The pot in which a jeweller melts up to 3 kg of gold (173 cm³ when liquid) at 1,150 °C hangs in a furnace mouth and is lifted out and poured with tongs of 6 mm rod. Heights are from the flat fibre collar that carries it: the collar's mouth is 80 mm across at 0 and narrows to a 63 mm bore at −17, and a thermocouple's tip stands on the axis at −155.5. The shut lid leaves a recess above the collar, 18 mm high, 104 mm across at the bottom and about 90 at the top. The collar is soft, so the pot must rest on a flat face and lift straight out. Each of 2,000 furnaces a year comes with one.

Graphite stands the heat, is not wetted by gold and turns easily. The pot is turned from rod, and only the spout is milled.

The bore is 44 mm and 140 deep, 213 cm³, so 3 kg of gold stands 114 mm high. The wall is 7 mm and the floor 15. The body, 58 mm across, leaves 2.5 mm all round in the bore.

An 88 mm flange lies flat on the collar, 4 mm past the mouth's edge. Under it a cone from 77 to 58 mm follows the collar's flare with 1.5 mm of play and centres the pot without wedging.

Above the flange is a groove 7 mm wide and 62 across for the 6 mm tongs, then a 72 mm head that they lift against. The top stands 16 mm above the collar, 2 mm below the lid. The bottom hangs 16.5 mm above the thermocouple.

The bore widens to 52 mm at the lip, and a 3 mm deep spout guides the pour.

The model, in build123d:

```python
"""Crucible. Its flange lies flat on the collar, with the groove for the tongs above it; the cone below only centres it in the mouth.
Here z = 0 is the pot's bottom, and the collar's face is at z = 139."""

from build123d import *

BORE_R = 31.5
MOUTH_R = 40
COLLAR_H = 20
THROAT = 3
POT_R, POT_H, POT_BORE_R, POT_DEPTH, POT_LIP, POT_CHAMFER = 29, 155, 22, 140, 4, 2  # 213 cm3
HEAD_R, HEAD_H, GROOVE_R, GROOVE_W, GROOVE_DROP = 36, 16, 31, 7, 5
FLANGE_R, NECK_R, SPOUT_R, SPOUT_DEPTH = 44, 38.5, 6, 3  # the mouth takes no crucible whose flange is under 85 across
SHOULDER = (NECK_R - POT_R) * (COLLAR_H - THROAT) / (MOUTH_R - BORE_R)  # at the slope of the collar's flare
LOW = (Align.CENTER, Align.CENTER, Align.MIN)


def turned(*outline):
    """The solid that an outline of (r, z) points sweeps round z."""
    with BuildPart() as body:
        with BuildSketch(Plane.XZ):
            Polygon(*outline, align=None)
        revolve(axis=Axis.Z)
    return body.part


groove, neck = POT_H - GROOVE_DROP, POT_H - HEAD_H
with BuildPart() as pot:
    add(turned((0, 0), (POT_R - POT_CHAMFER, 0), (POT_R, POT_CHAMFER), (POT_R, neck - SHOULDER), (NECK_R, neck), (FLANGE_R, neck), (FLANGE_R, groove - GROOVE_W),
               (GROOVE_R, groove - GROOVE_W), (GROOVE_R, groove), (HEAD_R, groove), (HEAD_R, POT_H), (POT_BORE_R + POT_LIP, POT_H),
               (POT_BORE_R, POT_H - 2 * POT_LIP), (POT_BORE_R, POT_H - POT_DEPTH), (0, POT_H - POT_DEPTH)))
    with Locations(Pos(0, 0, POT_H + SPOUT_R - SPOUT_DEPTH) * Rot(0, 90, 0)):
        Cylinder(SPOUT_R, FLANGE_R, align=LOW, mode=Mode.SUBTRACT)  # spout

result = pot.part
```
